Labs connect their vacuum hose to our filter unit through this part, and pull it off to let air back in. Hoses have 8, 10 or 12 mm bore.

It goes on a stiff polystyrene tube. From the tube's end as zero, the tube is 9.28 mm in diameter at the end and grows by 6% of length to 10 mm at 12 mm back, where a shoulder begins. The filter's rim overhangs the tube from 4 mm above its axis, and comes forward to 11.8 mm back from the tube's end. The tube's mouth holds a fibre plug, 7 mm across when free, which must not be drawn into the hose. Leave an air passage of at least 4 mm.

The joint has to seal at 93 kPa of vacuum and hold by itself, yet go on and come off by hand with no more than about 40 N. Reach no further than 40 mm beyond the tube's end. Dry air only; gamma sterilised; 250,000 a year.

A soft socket on a stiff taper seals and holds without a ring or clip, so the adapter is polypropylene, injection moulded over one core pin. It must be a radiation-stabilised medical grade: gamma rays make ordinary polypropylene brittle, and the stretched socket could then crack.

The socket has the tube's 6% taper, and its mouth is 9.74 mm, sized to wedge with 8 mm engaged. It is 12 mm deep. If moulding tolerances leave it slack, it can slide up to 3.8 mm further before the flange meets the filter's rim, which takes up 3.8 × 0.06 = 0.23 mm on the diameter.

Outside are three steps of 13.8, 11.6 and 9.4 mm, each 10 mm long. Each narrows by 0.3 mm before its sloping nose, and even there it stretches its hose by 12% or more. They have no barbs, so the mould needs no undercut. A 17 mm flange stops the largest hose.

At the socket's floor the bore drops to 5.6 mm, too small for the fibre plug, and then tapers to 5 mm at the tip. The wall is about 2 mm round the socket and in the last step, but 3 mm in the middle one, where the bore has narrowed more than the outside. That step cools last and may sink a little.

CAD program (FreeCAD, mm):

```python
"""Hose adapter: z = 0 at the socket's mouth, 8 mm back from the tube's end, and z grows towards the hose. The socket is as deep as the tube is long, so that a slack taper wedges further on; its floor keeps the plug from being drawn out."""

import math

import FreeCAD as App
import Part
from FreeCAD import Vector

ROOT_BLEND = 0.4
PORT_D = 10
BOSS_END = 48  # the tube's shoulder, from the filter's axis; PORT_END is the tube's end
PORT_END = 60
TAPER = 0.06
STEPS, STEP_LONG, STEP_CONE, NOSE = (13.8, 11.6, 9.4), 10, 0.3, 2  # 1.12 x hose bores of 12, 10 and 8, or more
NOZZLE_D, NOZZLE_BORE, PLUG_STOP = 7.6, 5, 5.6
ADAPTER_FLANGE, ENGAGED, WEDGE = (17, 2.5), 8, 0.02
ADAPTER_LONG = ADAPTER_FLANGE[1] + len(STEPS) * STEP_LONG


def section(*corners):
    """A face in the XZ plane through corners (r, z) or (r, z, radius)."""
    points = [Vector(c[0], 0, c[1]) for c in corners]
    turns = []
    for i, (corner, p) in enumerate(zip(corners, points)):
        if len(corner) == 2:
            turns.append((p,))
            continue
        radius = corner[2]
        back = (points[i - 1] - p).normalize()
        ahead = (points[(i + 1) % len(points)] - p).normalize()
        half = back.getAngle(ahead) / 2
        reach = radius / math.tan(half)
        middle = p + (back + ahead).normalize() * (radius / math.sin(half) - radius)
        turns.append((p + back * reach, middle, p + ahead * reach))
    edges = []
    for turn, following in zip(turns, turns[1:] + turns[:1]):
        if len(turn) == 3:
            edges.append(Part.Arc(*turn).toShape())
        edges.append(Part.LineSegment(turn[-1], following[0]).toShape())
    return Part.Face(Part.Wire(edges))


flange_d, flange_t = ADAPTER_FLANGE
mouth, deep = PORT_D - TAPER * (PORT_END - BOSS_END - ENGAGED) - WEDGE, PORT_END - BOSS_END
outside = [(flange_d / 2, 0), (flange_d / 2 - 0.1, flange_t, 0.5)]
for n, d in enumerate(STEPS):
    z = flange_t + n * STEP_LONG
    outside += [(d / 2, z, ROOT_BLEND), ((d - STEP_CONE) / 2, z + STEP_LONG - NOSE)]
bore = [(mouth / 2 + 0.5, 0), ((mouth - TAPER * 0.5) / 2, 0.5), ((mouth - TAPER * deep) / 2, deep, ROOT_BLEND),
        (PLUG_STOP / 2, deep + 1), (NOZZLE_BORE / 2, ADAPTER_LONG)]
profile = section(*outside, (NOZZLE_D / 2, ADAPTER_LONG), *bore[::-1])
adapter = profile.revolve(Vector(0, 0, 0), Vector(0, 0, 1), 360)

result = adapter
Part.show(result)
```
